Every finger bellows on a therapy glove pushes back against one fixed point on the back of the hand, and that is your part. 100,000 a year.

Zero is the middle of the bellows' first band, forward positive; the axis is 10.5 mm above the cloth. The band is 16.3 mm across, and the folds begin 2.7 mm ahead of zero. A TPU air fitting comes in from the front. Its 15.6 mm flange has its rear face at -3.5 mm. Its 11.3 mm stem runs back from there, with a groove 0.5 mm deep whose square face is at -6.6 mm.

The thrust is 27 N backward. It has to go into a 0.8 mm line that runs forward under the cloth, not into the cloth itself. Suction pulls the fitting forward with up to 15 N. The cloth is open and flat when your part goes on.

The thrust acts 10.5 mm above the cloth and tries to tip the part back over its heel. A sole 25 mm long, from -14.5 to 10.5, answers that: 27 N x 10.5 / 22.8 mm puts about 12 N on the front tack. Tacks go through pairs of holes at both ends. The line is tied through its own pair at -9 mm. Side ribs 3.2 mm high stiffen the 1.2 mm sole.

A ring of 16.6 mm bore takes the band. Behind it a 3 mm wall with an 11.5 mm hole stops the flange.

Four curved pawls are cut into that wall, each 1.1 mm thick and 60° long, and their 0.5 mm teeth snap into the groove. The stem spreads them by 0.4 mm, a strain of about 1.5 x 1.1 x 0.4 / 5.2² = 2.4%. That is why the part is PA6. It is injection moulded, parted through the ring, with slides for the holes in the sole.

CAD program (FreeCAD, mm):

```python
"""Anchor. Takes the actuator's thrust, 27 N at most, into the tendon that is tied through its eyes. Its long sole keeps it from tipping with 12 N at each end."""

import math

import FreeCAD as App
import Part
from FreeCAD import Vector

BAND_W = 7
CLIP_D, CLIP_BORE, CLIP_LEAD = 20, 16.6, (1.5, 0.9)  # the lead-in clears the back of the first fold, which begins 0.8 inside the ring's mouth
FOOT = 10.5  # from the bellows' axis down to the cloth
NEEDLE_HOLE = 1.5
NEEDLE_PITCH = 5
CLIP_FOOT = (2.4, 10)
ANCHOR_SOLE, ANCHOR_TACKS, ANCHOR_EYES = (14, 1.2, 3.2, 14.5, 10.5), (-12.3, 8.3), -9
ANCHOR_BACK = 6.5
ANCHOR_BOSS = 17
ANCHOR_HOLE = 11.5
PAWLS, PAWL_T, PAWL_SLOT, PAWL_SWEEP, PAWL_TOOTH, PAWL_TOOTH_SWEEP = 4, 1.1, 0.8, 60, 0.5, 25
DRAFT = 0.6

ORIGIN, AXIS = Vector(0, 0, 0), Vector(1, 0, 0)


def outline(points):
    """A closed polygon to extrude or revolve."""
    corners = [Vector(x, y, 0) for x, y in points]
    return Part.Face(Part.makePolygon(corners + corners[:1]))


def sole(width, thickness, ribs, back, front):
    """The ribbed plate under the anchor. It is drafted both ways from the mould's parting."""
    def section(x):
        inset = abs(x) * math.tan(math.radians(DRAFT))
        outer, inner = width / 2 - inset, width / 2 - thickness + inset
        bottom, floor, top = inset - FOOT, thickness - inset - FOOT, ribs - inset - FOOT
        corners = [Vector(x, y, z) for y, z in [(-outer, bottom), (outer, bottom), (outer, top), (inner, top),
                                                (inner, floor), (-inner, floor), (-inner, top), (-outer, top)]]
        return Part.makePolygon(corners + corners[:1])

    halves = [Part.makeLoft([section(0), section(x)], True, True) for x in (-back, front)]
    return halves[0].fuse(halves[1])


def needle_holes(rows, thickness):
    """A pair of holes through a sole at each of the rows."""
    return [Part.makeCylinder(NEEDLE_HOLE / 2, thickness, Vector(x, side * NEEDLE_PITCH / 2, -FOOT))
            for x in rows for side in (-1, 1)]


def ring_side():
    """The front half of the ring's section as (x, radius), from its outside over the lead-in to its bore."""
    half, r, bore_r = BAND_W / 2, CLIP_D / 2, CLIP_BORE / 2
    return [(0, r), (half - 0.4, r - 0.04), (half, r - 0.3), (half, bore_r + CLIP_LEAD[1]), (half - CLIP_LEAD[0], bore_r + 0.03), (0, bore_r)]


def saddle(length, width):
    """Fills the wedges under a ring."""
    block = Part.makeBox(length, width, FOOT - 0.5, Vector(-length / 2, -width / 2, 0.5 - FOOT))
    return block.cut(Part.makeCylinder(CLIP_D / 2 - 0.6, length + 2, Vector(-length / 2 - 1, 0, 0), AXIS))


def pawl_slots():
    """The slots that free the anchor's pawls, each behind its pawl and round its tip."""
    r = ANCHOR_HOLE / 2 + PAWL_T + PAWL_SLOT / 2
    depth = ANCHOR_BACK - BAND_W / 2
    sweep = math.radians(PAWL_SWEEP)

    def section(x, growth):
        w = PAWL_SLOT / 2 + growth
        start = math.asin(w / (r - w))  # where the inner arc meets the slot round the tip

        def polar(radius, angle):
            return Vector(x, radius * math.cos(angle), radius * math.sin(angle))

        a, b, c = Vector(x, r - 3, w), Vector(x, r - 3, -w), Vector(x, r, -w)
        d, e = polar(r + w, 0), polar(r + w, sweep)
        f, g = polar(r - w, sweep), polar(r - w, start)
        corner = Vector(x, r, 0) + Vector(0, w, -w) * math.sqrt(0.5)
        end = polar(r, sweep) + Vector(0, -w * math.sin(sweep), w * math.cos(sweep))
        curves = [
            Part.LineSegment(a, b),
            Part.LineSegment(b, c),
            Part.Arc(c, corner, d),
            Part.Arc(d, polar(r + w, sweep / 2), e),
            Part.Arc(e, end, f),
            Part.Arc(f, polar(r - w, (sweep + start) / 2), g),
            Part.LineSegment(g, a),
        ]
        return Part.Wire([curve.toShape() for curve in curves])

    slot = Part.makeLoft([section(-ANCHOR_BACK, 0), section(depth - ANCHOR_BACK, depth * math.tan(math.radians(DRAFT)))], True, True)
    return [slot.rotated(ORIGIN, AXIS, k * 360 / PAWLS) for k in range(PAWLS)]


half, r, hole, boss = BAND_W / 2, CLIP_D / 2, ANCHOR_HOLE / 2, ANCHOR_BOSS / 2
cup = [(-half, CLIP_BORE / 2 - 0.05), (-half, hole + 0.3), (-half - 0.6, hole + 0.03), (-ANCHOR_BACK, hole), (-ANCHOR_BACK, boss - 0.3), (0.3 - ANCHOR_BACK, boss),
       (-half - 1, boss + 0.05), (-half - 1, r - 0.8), (-half - 0.3, r - 0.05)]
tooth = outline([(-ANCHOR_BACK, hole + 0.2), (-ANCHOR_BACK, hole - PAWL_TOOTH), (0.4 - ANCHOR_BACK, hole - PAWL_TOOTH), (2 - ANCHOR_BACK, hole + 0.2)])
tooth = tooth.revolve(ORIGIN, AXIS, PAWL_TOOTH_SWEEP)

part = outline(ring_side() + cup).revolve(ORIGIN, AXIS, 360)
part = part.multiFuse([tooth.rotated(ORIGIN, AXIS, k * 360 / PAWLS) for k in range(PAWLS)]).removeSplitter()
part = part.cut(pawl_slots())
part = part.multiFuse([sole(*ANCHOR_SOLE), saddle(CLIP_FOOT[0], ANCHOR_SOLE[0] - 0.6)]).removeSplitter()
part = part.cut(needle_holes([*ANCHOR_TACKS, ANCHOR_EYES], ANCHOR_SOLE[1]))

result = part
Part.show(result)
```
